- Outer skin for the lower front of a stringer's middle bay. Three cabinet doors hang in it. One a machine, 100 a year.
- Lengths count from the bay's left joint, heights from the hall floor.
- The bay is 2,420 mm long, with skins of the neighbouring bays at both ends. This skin covers heights 150 to 765 mm.
- Its face lies 20 mm in front of the frame, flush with its neighbours. Behind it are long rails at 150 to 210 and 735 to 795 mm.
- Door openings, both 210 to 680 mm high: one from 60 to 1,830 mm for a pair of doors, one from 1,890 to 2,335 mm for a single door.
- Doors turn on upright 5 mm pins, above and below, 9 mm behind the face. The pins stand at 72, 1,818 and 2,323 mm.
- The heaviest door weighs 5.5 kg and is 880 mm wide. Doors are 464 mm high.

Two large openings leave little more than a border about 60 to 85 mm wide, which would be limp as flat sheet. So the outer edges and the edges of both openings are folded back 20 mm. The folds stiffen the strips, set the face 20 mm off the frame and give the doors their jambs. The skin is 1.5 mm DC01, laser-cut and folded with a 4 mm inside radius. At 2,418 mm long it leaves a 2 mm seam to the next skins.

The hinge pins run directly in 5.3 mm holes in the folded sills and heads, so no hinges are welded on. A wide door pulls on each pin with about 54 x 431/464 = 50 N. On the sheet's edge that is 50/(5 x 1.5) = 7 N/mm².

These holes begin less than 1 mm from the bend. Cut beforehand, they would be drawn out of shape in folding, so they are drilled afterwards. The skin is then welded to the frame and coated with it.

Without these holes no door can hang in the skin. There are six, one through the sill and one through the head at each of 72, 1,818 and 2,323 mm, 9 mm behind the face.

CAD program (build123d, mm):

```python
"""Solder lower skin front.

x runs to the right from the skin's middle, 1,210 mm from the bay's left joint; y runs up from its lower edge, 150 mm above the floor.
The outer face lies on z = 0, and the folds point to -z. HOLES lists the six hinge-pin holes, which are drilled after folding.
"""

from functools import cache
from itertools import pairwise
from build123d import *

X, Y, Z = Vector(1, 0, 0), Vector(0, 1, 0), Vector(0, 0, 1)
BOTH = (1, -1)
CUT = Mode.SUBTRACT
LENGTH = 5880
HEIGHT = 2050
SKIRT_Z, WAIST = 150, (765, 795)
SKIN_T = 1.5
SKIN_DEPTH = 20
SEAM = 2
END_CAP, LOWER_END_CAP = 80, 85  # how far they reach along the sides
SKIN_R = 4
CORNER_GAP = 0.2
ROOF_T = FLOOR_T = 2
FRAME_TOP = HEIGHT - ROOF_T
LOWER_SKIN, UPPER_SKIN = (SKIRT_Z, WAIST[0]), (WAIST[1], FRAME_TOP + SKIN_T)
EAVE = 42
BAYS = {"Ribbon": (SKIN_DEPTH, 1200), "Solder": (1200, 3620), "Unload": (3620, LENGTH - SKIN_DEPTH)}  # the frames along x
SKINS = {"Ribbon": (0, BAYS["Ribbon"][1]), "Solder": BAYS["Solder"], "Unload": (BAYS["Unload"][0], LENGTH - END_CAP)}
TUBE = 60
LOWER_DOOR_Z, UPPER_DOOR_Z = (210, 680), (940, 1735)
HINGE_X, PIVOT, PIN_HOLE = (72, 1818, 2323), 9, 5.3  # the pins from the bay's left joint, and behind the face; their holes
LOWER_DOORS = {"Ribbon": [(80, 1120, "Ribbon cabinet door", 2)],
               "Solder": [(1260, 3030, "Wide cabinet door", 2), (3090, 3535, "Narrow cabinet door", 1)],
               "Unload": [(3685, 4710, "Unload cabinet door", 2), (4770, LENGTH - LOWER_END_CAP, "Unload cabinet door", 2)]}
UPPER_DOORS = {"Ribbon": [(100, 1120, "Ribbon guard door", 2)], "Solder": [(1260, 3030, "Wide guard door", 2), (3090, 3535, "Narrow guard door", 1)], "Unload": []}
SIDE_OPENING_X = (3700, 5745)


def ends(span):
    return tuple(sorted(span)) if isinstance(span, tuple) else (-span / 2, span / 2)


def grown(span, by):
    low, high = ends(span)
    return low - by, high + by


def middle(span):
    return sum(ends(span)) / 2


def extent(span):
    low, high = ends(span)
    return high - low


def block(x, y, z, mode=Mode.ADD):
    with Locations((middle(x), middle(y), middle(z))):
        Box(extent(x), extent(y), extent(z), mode=mode)


def flange(at, out, up, width, height, t=SKIN_T, r=None, relieved=False, ears=0):
    """A square bend of inside radius r, or else t, with its leg. at: the middle of the sharp outside corner; the sheet runs out to it and folds up.
    ears: how far the leg reaches past each end of the bend."""
    outer = (r or t) + t
    if relieved:
        half = [(0, width / 2 + t), (-outer - t, width / 2 + t), (-outer - t, width / 2), (-outer, width / 2)]
        with BuildSketch(Plane(at, x_dir=out, z_dir=up)) as relief:
            Polygon(*half, *[(u, -v) for u, v in reversed(half)], align=None)
        extrude(relief.sketch, amount=t, dir=up, mode=CUT)
    square = Plane(at, x_dir=out, z_dir=out.cross(up))
    with BuildSketch(square) as section:
        with BuildLine():
            Polyline((0, outer), (0, height), (-t, height), (-t, outer))
            Line((-outer, t), (-outer, 0))
            for radius in (outer - t, outer):
                CenterArc((-outer, outer), radius, -90, 90)
        make_face()
    extrude(section.sketch, amount=width / 2, both=True)
    if ears:
        with BuildSketch(square) as leg:
            Polygon((0, outer), (0, height), (-t, height), (-t, outer), align=None)
        extrude(leg.sketch, amount=width / 2 + ears, both=True)


def pan(u, v, depth, t=SKIN_T, r=None, folded_ends=2):
    """A sheet with its outer face on z = 0 and its edges folded to z = depth: both sides, and the first or both ends."""
    up, r = Z if depth > 0 else -Z, r or t
    left, right = grown(u, -r - t)
    right = right if folded_ends == 2 else ends(u)[1]
    block((left, right), grown(v, -r - t), (0, t * up.Z))
    for s, edge in zip((-1, 1), ends(u)[:folded_ends]):
        flange((edge, middle(v), 0), s * X, up, extent(v) - 2 * (r + t), abs(depth), t, r, ears=r - CORNER_GAP)
    for s, edge in zip((-1, 1), ends(v)):
        flange(((left + right) / 2, edge, 0), s * Y, up, right - left, abs(depth), t, r, ears=r - CORNER_GAP)


def screw_holes(name):
    """Drills, taps and sinks what HOLES lists for a piece. Under each thread the core hole runs two pitches on."""
    patterns = {}
    for kind, at, along, d, depth, pitch in HOLES[name]:
        patterns.setdefault((kind, d, depth, pitch), []).append(Plane(at, z_dir=along))
    upright = (Align.CENTER, Align.CENTER, Align.MIN)
    for (kind, d, depth, pitch), mouths in patterns.items():
        with Locations(*mouths):
            if kind == "countersink":
                Cone(d / 2, d / 2 - depth, depth, align=upright, mode=CUT)
            else:
                Cylinder(d / 2, depth, align=upright, mode=CUT)
            if kind == "tap":
                Cylinder((d - pitch) / 2, depth + 2 * pitch, align=upright, mode=CUT)


def opening(u, v, jambs=2):
    """A cut-out with its sill, its head and its first or both jambs folded in."""
    block(u, v, (-SKIN_T, 0), CUT)
    sill = grown(u, -SKIN_T if jambs == 2 else -SEAM)
    for s, edge in zip(BOTH, ends(v)):
        flange((middle(u), edge, 0), s * Y, -Z, extent(sill), SKIN_DEPTH, r=SKIN_R, relieved=True)
    for s, edge in zip(BOTH, ends(u)[:jambs]):
        flange((edge, middle(v), 0), s * X, -Z, extent(v) - 2 * SKIN_DEPTH, SKIN_DEPTH, r=SKIN_R, relieved=True)


def eave(width, top):
    """The top fold runs on, and hangs on the roof rail."""
    block(width, (top - SKIN_T, top), (-EAVE, -SKIN_DEPTH))


@cache
def side_skin(bay, upper):
    """The front skin, with its origin at the middle of its lower edge. Only in the Unload bay does the last cabinet door have the edge of an end cap for its jamb."""
    skin, doors, holes = (UPPER_SKIN, UPPER_DOOR_Z, UPPER_DOORS[bay] or [SIDE_OPENING_X]) if upper else (LOWER_SKIN, LOWER_DOOR_Z, LOWER_DOORS[bay])
    centre, half, cap = middle(SKINS[bay]), (extent(SKINS[bay]) - SEAM) / 2, LENGTH - LOWER_END_CAP
    with BuildPart() as panel:
        if holes[-1][1] == cap:
            pan((-half, cap - SEAM - centre), (0, extent(skin)), -SKIN_DEPTH, r=SKIN_R, folded_ends=1)
        else:
            pan(2 * half, (0, extent(skin)), -SKIN_DEPTH, r=SKIN_R)
        for x0, x1, *_ in holes:
            opening((x0 - centre, x1 - centre), tuple(z - skin[0] for z in doors), 1 if x1 == cap else 2)
        if upper:
            eave(grown((SKIN_DEPTH * (bay == "Ribbon") - half, half), -SKIN_T - CORNER_GAP), extent(skin))
        if upper and UPPER_DOORS[bay]:  # between posts and mullion its bottom fold runs on over the deck rail
            first, last = grown(BAYS[bay], -TUBE / 2)
            for a, b in pairwise([first, *[(left[1] + right[0]) / 2 for left, right in pairwise(holes)], last]):
                block(grown((a - centre, b - centre), -TUBE), (0, SKIN_T), (-EAVE, -SKIN_DEPTH))
    return panel.part


# Kind, mouth, way in, diameter, depth and pitch: for each hinge pin, down through the sill and up through the head
HOLES = {"Solder lower skin front": [("drill", (x - extent(BAYS["Solder"]) / 2, z - SKIRT_Z, -PIVOT), s * Y, PIN_HOLE, SKIN_T, 0)
                                     for x in HINGE_X for s, z in zip((-1, 1), LOWER_DOOR_Z)]}

with BuildPart() as piece:
    add(side_skin("Solder", upper=False))
    screw_holes("Solder lower skin front")

result = piece.part
```
